An optical tracker hangs from a boom beside an operator's desk. Design the upright that carries the boom.

It stands between two turned end pieces. With z = 0 at the lower piece's shoulder, the upper one's shoulder is at z = 823 mm. Both reach 35 mm into or around your part, and they will be turned to suit whatever section you choose, up to 90 mm across. A 4 mm cable with a 7 mm plug must run up the inside.

Boom and tracker weigh about 70 N, and at full stretch their centre is 0.65 m from the upright. The boom swings round, so the load comes from any side. A leaning upright takes the tracker off its aim. Indoors, in plain sight; 40 a year.

The load comes from every side, so a round tube is the natural section, and it hides the cable. The moment is 70 x 0.65 = 45 N m.

I take drawn 6061-T6 tube, 75 mm across with a 3 mm wall. Its second moment of area is 440,000 mm⁴. The stress is only 4 MPa; lean is what counts. The top tilts by 45,000 x 823 / (69,000 x 440,000) = 0.0012 rad, or 0.07°. A 50 x 3 mm tube would be strong enough too, but would tilt 3.6 times as far.

The tube is sawn square to 823 mm and painted. It has no holes or threads: the end pieces are bonded into its 69 mm bore, where 35 mm at each end gives plenty of glued area.

CAD program (FreeCAD, mm):

```python
"""Column."""

import FreeCAD as App
import Part
from FreeCAD import Vector

DESK = (1200, 600, 750)
COLUMN_D = 75
COLUMN_WALL = 3
COLUMN_TOP = 1603
FOOT_HEIGHT = 30

COLUMN_LENGTH = COLUMN_TOP - DESK[2] - FOOT_HEIGHT

outside = Part.makeCylinder(COLUMN_D / 2, COLUMN_LENGTH)
inside = Part.makeCylinder(COLUMN_D / 2 - COLUMN_WALL, COLUMN_LENGTH)

result = outside.cut(inside)
Part.show(result)
```
